Each corner of a shore cabinet rolls on a swivel caster that has to be held just inside the frame's corner. With that outer corner as datum, a 38.1 mm square post stands in it, and rails of the same width run from it along both sides, their tops level with the caster's top plate. The caster's axis is 110 mm along the long side and 95 mm along the short one, with M8 bolts at 38 and 28 mm either way; its wheel trails by 24 mm in any direction. On uneven ground three casters bear the whole 1,060 kg. Frame and rails are mild steel, outdoors, and the four corners are mirrored in pairs. That makes 160 a year.

Two rails meet here, so one flat plate is welded to both and shares the wheel's upward push between them. It is laser cut from 9.53 mm S235, lies on the rails' tops, and is notched round the post. It overlaps each rail by 28 mm, which leaves a 10 mm ledge outside for the weld. The wheel pushes the plate up off the rails, which would bend that weld open at its root, so a second one runs under the plate along each rail's inner face.

Three casters at a rectangle's corners don't share alike: with the mass midway across the cabinet, one may carry half, 1,060 / 2 = 530 kg, or 5.2 kN. With the wheel trailing inward it acts 57 + 24 = 81 mm from the nearer rail. If that rail alone held the plate, bending would be 421 N m over 2,090 mm³, or 201 MPa against a yield of 235. The plate holds, but the caster chosen is rated at only 400 kg: it must give way to one for at least 530 kg with the same bolt holes and no more trail: at 38 mm the plate would yield.

The four holes are tapped for the caster's M8 bolts after welding, so no nuts are needed. Turned over, the same flat piece fits the mirrored corners.

The model, in build123d:

```python
"""Caster plate."""

from functools import cache
from build123d import *

T10 = 9.53
SIDES = (-1, 1)
TUBE = 38.1
CASTER_U = 110
CASTER_V = 95
CASTER_BOLTS = [(a * 38, b * 28) for a in SIDES for b in SIDES]
CUT = Mode.SUBTRACT


def outline(*corners):
    """A polygon; a corner (x, y, r) is rounded."""
    with BuildSketch() as sketch:
        Polygon(*[c[:2] for c in corners], align=None)
        for c in corners:
            if len(c) > 2:
                fillet(sketch.vertices().sort_by_distance((*c[:2], 0))[0], c[2])
    return sketch.sketch


def discs(d, points=((0, 0),)):
    with BuildSketch() as sketch, Locations(*points):
        Circle(d / 2)
    return sketch.sketch


def boss(sketch, z0, z1, plane=Plane.XY, mode=Mode.ADD):
    """Extrudes a sketch from z0 to z1 above a plane."""
    extrude(plane.offset(z0) * sketch, z1 - z0, dir=plane.z_dir, mode=mode)


def pocket(sketch, z0, z1, plane=Plane.XY):
    boss(sketch, z0, z1, plane, CUT)


@cache
def make_caster_plate():
    with BuildPart() as part:
        boss(outline((TUBE, 10), (176, 10), (176, 150, 20), (10, 150), (10, TUBE), (TUBE, TUBE)), -T10 / 2, T10 / 2)
        pocket(discs(8, [(CASTER_U + u, CASTER_V + v) for u, v in CASTER_BOLTS]), -T10 / 2, T10 / 2)
    return part.part


result = make_caster_plate()
```
